- **Job:** top end of a vertical post on a truck's roof; it carries the navigation laser's mounting plate.
- **Post:** steel tube, 76 mm outside, 70 mm inside. Its axis is the datum.
- **Mounting plate:** held from above by three M6 screws at a radius of 70 mm, at -90°, 30° and 150°. Spacers 14 mm in diameter and 17 mm high keep it off this part. The screws reach 10 mm below the spacers.
- **Cable:** one of 5 mm comes up inside the post and leaves sideways through the 17 mm gap.
- **Load:** 2.3 kg of laser and plate, with shocks of 5 g from floor joints. The laser mustn't shift on its seat.
- **Surroundings:** indoors, dry.
- **Quantity:** 250 a year.

The load is only 2.3 kg x 5 x 9.81 = 113 N, so the threads set the thickness, not strength. A plate 8 mm thick gives each M6 screw 1.3 diameters of thread, without nuts that would be hard to hold up on a roof.

The plate is laser-cut from S355, which welds readily to the tube. It measures 156 x 155 mm with 30 mm corners. This leaves 15 mm from the front screw to the edge and about 17 mm from the other two.

The screws lie well outside the 76 mm tube, so their tips come out below the plate in free air and the holes can be tapped through. A 30 mm hole in the middle passes the cable with its end on. It is smaller than the tube's bore, so the whole rim of the tube stands on metal for the weld. The threads are drilled and tapped in a jig.

CAD program (build123d, mm):

```python
"""Post flange."""

import math
from build123d import *

ADD, CUT = Mode.ADD, Mode.SUBTRACT
WAY = {"x": Vector(1, 0, 0), "y": Vector(0, 1, 0), "z": Vector(0, 0, 1)}


def plane(axis, at):
    """The sketch plane across an axis: (y, z) across x, (x, z) across y, (x, y) across z."""
    return {"x": Plane.YZ.offset(at), "y": Plane.XZ.offset(-at), "z": Plane.XY.offset(at)}[axis]


def spot(axis, at, place):
    return plane(axis, at).from_local_coords(tuple(place))


def circle_of(diameter, count, start=0, centre=(0, 0)):
    turns = [math.radians(start + 360 * k / count) for k in range(count)]
    return [(centre[0] + diameter / 2 * math.cos(a), centre[1] + diameter / 2 * math.sin(a)) for a in turns]


def rect(us, vs, radius=0):
    return [(u, v, radius) for u, v in ((us[0], vs[0]), (us[1], vs[0]), (us[1], vs[1]), (us[0], vs[1]))]


def profile(corners):
    """A sketch through corners (u, v) or (u, v, radius)."""
    with BuildSketch() as sketch:
        Polygon(*[c[:2] for c in corners], align=None)
        for u, v, *radius in corners:
            if radius and radius[0]:
                fillet(sketch.vertices().sort_by_distance((u, v, 0))[0], radius[0])
    return sketch.sketch


def pad(axis, span, corners, mode=ADD):
    """Extrudes an outline along an axis, over a span."""
    return extrude(plane(axis, span[0]) * profile(corners), span[1] - span[0], dir=WAY[axis], mode=mode)


def bosses(axis, span, diameter, places=((0, 0),), mode=ADD):
    add([Solid.make_cylinder(diameter / 2, abs(span[1] - span[0]), Plane(spot(axis, min(span), p), z_dir=WAY[axis])) for p in places], mode=mode)


def holes(axis, span, diameter, places=((0, 0),)):
    bosses(axis, span, diameter, places, CUT)


LASER_STUDS = circle_of(140, 3, -90)

with BuildPart() as p:
    pad("z", (0, 8), rect((-78, 78), (-85, 70), 30))
    holes("z", (0, 8), 6, LASER_STUDS)
    holes("z", (0, 8), 30)

result = p.part
```
